- Clamps a wire in a terminal block; tightened to 0.4 N·m with a 0.5 × 3 mm flat blade.
- Datum: top of the clamp's brass roof, which is 1.9 mm thick and tapped M2.5 × 0.45 right through.
- On the roof lie 0.4 mm of thin strips with Ø2.6 holes.
- The tip must travel from flush with the roof's underside to 2.75 mm below it, pressing on a thin steel leaf.
- Above, a plastic well, Ø3.75 mm at its foot, has three upright ribs. They leave a Ø3.45 opening from 0.5 to 5.65 mm above datum. The well's rim is at 6.35 mm.
- Backed right out of the thread, the screw must still be held in the well, and the blade slot must not catch the ribs.
- Indoor control gear; 2.4 million a year.

Torque decides the steel. In the 1.95 mm thread core, 0.4 N·m gives 16 × 400 / (π × 1.95³) = 275 MPa shear, equivalent to about 476 MPa. Class 4.8 would yield, so I take 23MnB4 hardened to class 10.9. At this volume it is cold headed, slotted and thread rolled, then zinc plated.

The shank is 5.25 mm: 2.75 travel, 1.9 roof, 0.4 strips and 0.2 spare, so the tip lands before the head does. The 2.2 mm neck is left at wire size. The plain tip is 1.9 mm, under the core, and enters the thread freely.

The head's rim is 3.6 mm, so the ribs grip it with 0.15 mm interference. When the thread lets go, 1.45 mm past open, the rim's top is 5.4 mm above datum and still between the ribs. Above the rim the head tapers to 3.3 mm. The slot, 0.6 wide and 0.7 mm deep, ends 0.6 mm above the rim, where the head is down to about the ribs' opening, so it should not catch.

CAD program (CadQuery, mm):

```python
"""Screw. Origin: under the head."""

import cadquery as cq

thread_d = 2.5
head_top_d, head_r = 3.3, 0.2
head_d, rim_h = 3.6, 0.6
head_h, shank_l = 1.9, 5.25
neck_d, neck_l = 2.2, 0.6  # left as the wire under the head
tip_d, tip_l, point_l = 1.9, 0.3, 0.6  # a plain tip, and its length up to the full thread
slot_w, slot_deep = 0.6, 0.7  # for a 0.5 x 3 mm blade

outline = [
    (0, -shank_l), (tip_d / 2, -shank_l), (tip_d / 2, tip_l - shank_l), (thread_d / 2, point_l - shank_l),
    (thread_d / 2, -neck_l), (neck_d / 2, -neck_l), (neck_d / 2, 0), (head_d / 2, 0), (head_d / 2, rim_h),
    (head_top_d / 2, head_h), (0, head_h),
]
levels = (-shank_l, 0, head_h)  # the rounded edges: tip, underside of the head, top

screw = (
    cq.Workplane("XZ")
    .polyline(outline)
    .close()
    .revolve(360, (0, 0), (0, 1))
    .edges("%CIRCLE")
    .filter(lambda e: any(abs(e.Center().z - z) < 1e-4 for z in levels))
    .fillet(head_r)
)
slot = cq.Workplane("XY", origin=(0, 0, head_h)).box(head_d, slot_w, 2 * slot_deep)

result = screw.cut(slot)
```
